Valve actuators of this kind close by spring cartridges, each with two nested springs between a fixed cap and a moving piston. This piece seats the springs at the cap end. Datum: the cap's floor, z toward the piston.

- Pocket in the cap: room for 56 mm across.
- Outer spring: 55 mm outside, 6 mm wire. Inner spring: 39.5 mm outside, 4.25 mm wire, 154.5 mm long as fitted, epoxy coated. They must not rub on each other.
- Full load: 2.0 kN from both.
- A 10 mm tie rod on the axis slides through the piece. Its 18 mm head, 3 mm high, comes within 2.2 mm of the cap's floor at full travel. With the cap removed, the head holds the piece against 850 N.
- At full travel the opposite seat comes to z = 87.
- -20 to +80 C, many thousands of strokes.
- 24,000 a year.

The inner spring is long and slim, and would bow into the outer one across the 1.75 mm between them. So the cup has a nose inside the inner coils, which reaches z = 83 mm and stops 4 mm short of the opposite seat. Its radius goes from 15.1 mm to 14.4 mm with the draft, against 15.5 mm inside the spring. The spring can shift by 1.1 mm at most.

Coils slide on the nose at every stroke. Unfilled acetal doesn't grind off their coating, as glass fibre would.

The flange is 55 mm across and carries the outer spring. A step 2.5 mm higher centres it and seats the inner one. The nose is hollow, so that the tie's head can travel inside it. It ends in a 3.5 mm floor with a 10.5 mm hole, on which the head catches when the cap is off. The hollow also keeps the walls thin enough to mould in quantity.

CAD program (OpenSCAD, mm):

```openscad
// Guide cup.

$fn = 128;

CAST_R = 1.5;
SPRING_D = 55;
CUP_WALL = 3;
CUP_FLOOR = 3.5;
CUP_STEP_R = 21.2;  // centres the outer spring, and carries the inner one
CUP_STEP = 2.5;
CUP_NOSE_R = 15.1;  // guides the inner spring within 1.1, so that it can't bow across the 1.75 to the outer one
CUP_DRAFT = 0.5;
CUP_CORE_R = 12.6;
CUP_CORE_DRAFT = 1;
GUIDE_CUP_L = 83;
TIE_D = 10;

function unit(v) = v / norm(v);

// The arc of radius r that rounds corner p between its neighbours a and b.
function corner_arc(a, p, b, r) =
    let (
        u = unit(a - p),
        v = unit(b - p),
        half = acos(u * v) / 2,
        centre = p + unit(u + v) * r / sin(half),
        start = p + u * r / tan(half) - centre,
        from = atan2(start[1], start[0]),
        sweep = -sign(cross(u, v)) * (180 - 2 * half),
        steps = ceil($fn * abs(sweep) / 360)
    )
    [for (i = [0 : steps]) centre + r * [cos(from + sweep * i / steps), sin(from + sweep * i / steps)]];

// A half section to revolve about z; each point is [r, z, corner radius].
module half_section(points) {
    n = len(points);
    xy = [for (p = points) [p[0], p[1]]];
    polygon([
        for (k = [0 : n - 1])
            each points[k][2] > 0
                ? corner_arc(xy[(k + n - 1) % n], xy[k], xy[(k + 1) % n], points[k][2])
                : [xy[k]]
    ]);
}

length = GUIDE_CUP_L;
hole_d = TIE_D + 0.5;

step = CUP_WALL + CUP_STEP;
hollow = CUP_STEP_R - CUP_WALL;
floor_z = length - CUP_FLOOR;
nose_tip = CUP_NOSE_R - (length - step) * tan(CUP_DRAFT);
core_tip = CUP_CORE_R - (floor_z - CUP_STEP) * tan(CUP_CORE_DRAFT);

rotate_extrude()
    half_section([
        [hollow, 0, 0],
        [SPRING_D / 2, 0, CAST_R],
        [SPRING_D / 2, CUP_WALL, 0],
        [CUP_STEP_R, CUP_WALL, 0.5],
        [CUP_STEP_R - 0.2, step, 0],
        [CUP_NOSE_R, step, 0.8],
        [nose_tip, length, 3],
        [hole_d / 2, length, 0],
        [hole_d / 2, floor_z, 0],
        [core_tip, floor_z, 1],
        [CUP_CORE_R, CUP_STEP, 1],
        [hollow - 0.2, CUP_STEP, 1]
    ]);
```
